- Joins the two trailing arms of a delivery robot's sprung drive axle, so that both wheels swing together, and gives two coil springs their lower seats.
- Datum: the robot's centre plane, the floor, and the wheel axis.
- Arms: steel, 8 mm thick, inner faces 147 mm either side of centre. Their tails end 77 mm behind the wheel axis and there span 35 to 69 mm above the floor. The joint is permanent.
- Motors: a round 76 mm flange is screwed flat on each arm's outer face, centred on the wheel axis, 82.5 mm above the floor.
- Springs: 29 mm outside diameter, upright, 110 mm either side of centre and 50 mm behind the wheel axis. Their feet stand 44 mm above the floor.
- Each spring presses with 77 N, about 97 N with the wheels fully risen.
- When one wheel carries all 295 N, one arm passes 22 N m about the pivot axis to the other. That axis lies 200 mm ahead of the springs.
- Wet, dirty floors. 2,000 a year.

The piece has to tie two arms together and hold two springs low down. A box section does both: 40 x 20 x 2 mm S235, sawn to 308 mm. It passes through the arms and stops 1 mm short of each outer face, which leaves a step for the weld. The motor's flange reaches about 0.5 mm over the tube's upper front corner, so the weld is ground flush with the arm there. Powder coat follows, with the arms.

The springs go inside the tube. A 32 mm hole through the upper wall lets each 29 mm spring stand on the lower wall, 2 mm above the underside. Standing on top of the tube would cost 18 mm of spring length. The hole's edge also keeps the foot from wandering.

The price is an open section at each pocket. Taken as bending alone, 22 N m over 200 mm is 110 N. At the pocket that makes 110 N x 110 mm = 12 N m on about 460 mm3, or 26 MPa. But the arms are flat plates and hardly hold the tube's ends against tilting, so most of the load is twist. Taken as twist alone, the side walls, 38 mm apart, carry 22 N m / 38 mm = 580 N each, one up and one down. Over half the pocket's length that bends each wall with 580 N x 16 mm = 9.3 N m on about 133 mm3, or 70 MPa. S235 yields at 235 MPa. Twist is also carried less stiffly there, so the welded axle should be tested with one wheel raised.

CAD program (build123d, mm):

```python
"""Axle tube. Along x; it passes through both arms, and the springs stand in its pockets.
The origin is the tube's middle, 50 mm behind the wheel axis and 52 mm above the floor (TUBE_AT); y points to the rear and z up."""

import math
from build123d import *

def pair(x, y):
    return [(x, y), (-x, y)]


ARM_X = 147
ARM_T = 8
TUBE, TUBE_L, TUBE_WALL, TUBE_R, TUBE_AT = (40, 20), 2 * (ARM_X + ARM_T - 1), 2, 3, (50, 52)
SPRINGS = pair(110, TUBE_AT[0])
SPRING_POCKET = 32


def stub(at, way, d, length, draft=0):
    """A boss or hole from at along way, which widens by draft."""
    plane, far = Plane(at, z_dir=way), d / 2 + length * math.tan(math.radians(draft))
    return Solid.make_cone(d / 2, far, length, plane) if draft else Solid.make_cylinder(d / 2, length, plane)


with BuildPart() as tube:
    with BuildSketch(Plane.YZ):
        RectangleRounded(*TUBE, TUBE_R)
        RectangleRounded(*[size - 2 * TUBE_WALL for size in TUBE], TUBE_R - TUBE_WALL, mode=Mode.SUBTRACT)
    extrude(amount=TUBE_L / 2, both=True)
    add([stub((x, 0, 0), (0, 0, 1), SPRING_POCKET, TUBE[1]) for x, _ in SPRINGS], mode=Mode.SUBTRACT)

result = tube.part
```
